In a robot mop's ABS water bin, this cover closes the open underside of a water channel, carries five valves and gives the mop holder's two clips something to hook onto (datum: robot's centre, x ahead, z from the ground). The channel is 7 mm wide at x −65 for y ±67.5, with a 5 mm branch back to x −132.5; the bin's floor lies from z 12.1 to 14.1, and the cover itself may not stand below it. The valves, with 4 mm necks made for a 2 mm wall, sit at x −65, y 0, ±32 and ±64, and the clips, 5 mm wide and 5.8 mm across their legs, at x −92, y ±54. Water stands at up to 0.025 bar and the mop pulls off with 14 N; 100,000 a year.

The joint must be watertight along a long, branched edge, so the cover is ABS like the bin and is cemented in. It is a flat plate of 2 mm, as thick as the floor it fills, which keeps the underside flush and suits the valves' necks.

Its outline follows the channel with 2 mm to spare on every side; that margin is the cement's land. The valves' holes are 3.6 mm, so the soft 4 mm necks are squeezed and seal.

Two ears reach back to the clips. Each has a slot of 5.3 by 6.1 mm, 0.15 mm clear of the clip on every side, and the barbs catch on its upper face with about 7 N per clip. Because the slots are in this separate plate, the hooking edges need no slides in any mould. The water pushes with only about 3 N over the whole channel. The part is injection moulded, gated on its front edge between two valves.

CAD program (FreeCAD, mm):

```python
"""Drip cover. It is cemented into the bin's floor"""

import FreeCAD as App
import Part
from FreeCAD import Vector

WALL = 2
FLOOR_Z = 10  # ground clearance
FLOOR_TOP = FLOOR_Z + WALL
BIN_Z = FLOOR_TOP + 0.1
VALVE_HOLE = 3.6
DRIP_X, DRIP_PITCH, FEED_X, CHANNEL_W = -65, 32, -130, 7  # a channel in the bin's floor leads the water to the mop's leading edge
DRIPS = [(DRIP_X, DRIP_PITCH * k) for k in range(-2, 3)]
CLIPS = [(-92, 54), (-92, -54)]
CLIP_W = 5
CLIP_HALF = 2.9
CLIP_PLAY = 0.15


def rect(x0, x1, y0, y1, r):
    """A rectangle with rounded corners."""
    centres = [(x1 - r, y1 - r), (x0 + r, y1 - r), (x0 + r, y0 + r), (x1 - r, y0 + r)]
    arcs = [
        Part.makeCircle(r, Vector(x, y, 0), Vector(0, 0, 1), 90 * i, 90 * (i + 1))
        for i, (x, y) in enumerate(centres)
    ]
    edges = []
    for arc, following in zip(arcs, arcs[1:] + arcs[:1]):
        edges += [arc, Part.makeLine(arc.Vertexes[-1].Point, following.Vertexes[0].Point)]
    return Part.Face(Part.Wire(edges))


def channel_plan(grow=0):
    """The water's way from the tank to the drip valves."""
    half, end = CHANNEL_W / 2 + grow, DRIPS[-1][1] + CHANNEL_W / 2 + grow
    return [
        rect(DRIP_X - half, DRIP_X + half, -end, end, 1 + grow),
        rect(FEED_X - 2.5 - grow, DRIP_X, -2.5 - grow, 2.5 + grow, 1 + grow),
    ]


def drip_cover_plan():
    """The cover shuts the channel, and its two ears hold the mop's clips."""
    ears = [rect(x - 7.5, DRIP_X, y - 7.5, y + 7.5, 3) for x, y in CLIPS]
    return channel_plan(WALL) + ears


plates = [face.translated(Vector(0, 0, BIN_Z)).extrude(Vector(0, 0, WALL)) for face in drip_cover_plan()]
cover = plates[0].multiFuse(plates[1:]).removeSplitter()

holes = [Part.makeCylinder(VALVE_HOLE / 2, WALL, Vector(x, y, BIN_Z)) for x, y in DRIPS]

length, width = CLIP_W + 2 * CLIP_PLAY, 2 * (CLIP_HALF + CLIP_PLAY)
slots = [Part.makeBox(length, width, WALL, Vector(x - length / 2, y - width / 2, BIN_Z)) for x, y in CLIPS]

result = cover.cut(holes + slots)
Part.show(result)
```
